A robot vacuum sweeps dust out of corners with a spinning side brush. Design the body that carries its bristles.

Datum: the brush's axis, z from the floor.
- Three bought nylon tufts, 120° apart. Each starts at radius 30, z 7.4, where it is 2.6 × 2.2 mm, and ends at radius 78, z 1.25.
- Drive: a 5 mm square shaft that runs from an 8 mm round shoulder at z 16 down to z 8.5, with a 5.4 mm barb between z 9.8 and 11. The owner pulls the brush off by hand.
- The robot's underside has a 26 mm hole round the shaft. It lies at z 11 toward the robot's middle and climbs to z 17.3 at the hole's outer edge. The bumper's strip passes above that edge, at z 19.
- 150 rpm; the motor stalls at 0.1 N m.
- It hits chair legs and sills, and hair must be kept from the shaft.
- 400,000 a year.

Hitting furniture all day calls for arms that bend and spring back, so the body is TPU, injected over the three tufts. It grips them from radius 30 to 37, with 0.7 to 1.2 mm of material above and below.

If one tip catches at stall, it takes 0.1 / 0.078 = 1.3 N. At the arm's root, 66 mm inward, that makes about 5 MPa, which soft TPU survives by bending. The arms fall from z 8.1 to z 5.2 to meet the sloping tufts. Their tops run at z 10 near the hub, 1 mm under the robot. Arms that start at z 9 would leave only 0.1 mm there. Moulding tolerance and the shaft's play take up more than that, so they would rub.

A cup of 24 mm rises into the 26 mm hole and leaves a 1 mm gap round it, so hair has a long way to the shaft. The hole's outer edge sets the height of the cup's wall. A rim at z 16, level with the boss, would end 1.3 mm below the underside there, and hair could slip in over it. So the wall rises to z 18: it laps that edge by 0.7 mm and stays 1 mm under the bumper's strip. The boss stays at z 16, against the shaft's shoulder. Inside stands a boss with a 5 mm square socket, 7.6 mm deep. It stretches over the shaft's barb, which holds the brush without a screw.

The part in CadQuery (millimetres):

```python
"""Brush hub."""

import cadquery as cq

DRAFT = 0.6
BRUSH_REACH = 78


def strand(rows, section, ruled=False):
    """A strand along X through rows of (x, z, half width, half height)."""
    wires = [section(cq.Workplane("YZ", origin=(x, 0, z)), wide, high).val() for x, z, wide, high in rows]
    return cq.Workplane(obj=cq.Solid.makeLoft(wires, ruled))


def six(plane, wide, high):
    return plane.polyline([(wide, 0), (wide - 1, high), (1 - wide, high), (-wide, 0), (1 - wide, -high), (wide - 1, -high)]).close()


def make_bristle_tuft():
    rows = [(30, 7.4, 1.3, 1.1), (38, 4.9, 1.5, 1.2), (46, 2.5, 2.2, 1.2), (56, 1.3, 3, 1.1), (67, 1.25, 3.9, 1.1), (BRUSH_REACH, 1.25, 4.8, 1.1)]
    return strand(rows, lambda plane, wide, high: plane.ellipse(wide, high))


def brush_hub_blank():
    rows = [(9, 8.1, 3.4, 1.9), (18, 8.1, 3.1, 1.9), (25, 7.5, 2.9, 2), (31, 7.1, 2.8, 2.1), (37, 5.2, 2.8, 2.1)]  # they pass 1 under the robot
    hub = (
        cq.Workplane("XZ")
        .polyline([(0, 5.4), (9.5, 5.4), (12, 9), (11.8, 18), (9.8, 18), (9.6, 9.6), (8, 7.6), (4.8, 7.6), (4.6, 16), (0, 16)])  # the cup's rim laps the hole's outer edge
        .close()
        .revolve(360, (0, 0, 0), (0, 1, 0))
    )
    arm = strand(rows, six, ruled=True).cut(cq.Workplane("XY").circle(10).extrude(20))
    for k in range(3):
        hub = hub.union(arm.rotate((0, 0, 0), (0, 0, 1), 120 * k))
    socket = (
        cq.Workplane("XY", origin=(0, 0, 16))
        .placeSketch(cq.Sketch().rect(5, 5).vertices().fillet(0.4))
        .extrude(8.4 - 16, taper=DRAFT)
    )
    return hub.cut(socket)


hub = brush_hub_blank()
tuft = make_bristle_tuft()
for k in range(3):
    hub = hub.cut(tuft.rotate((0, 0, 0), (0, 0, 1), 120 * k))

result = hub
```
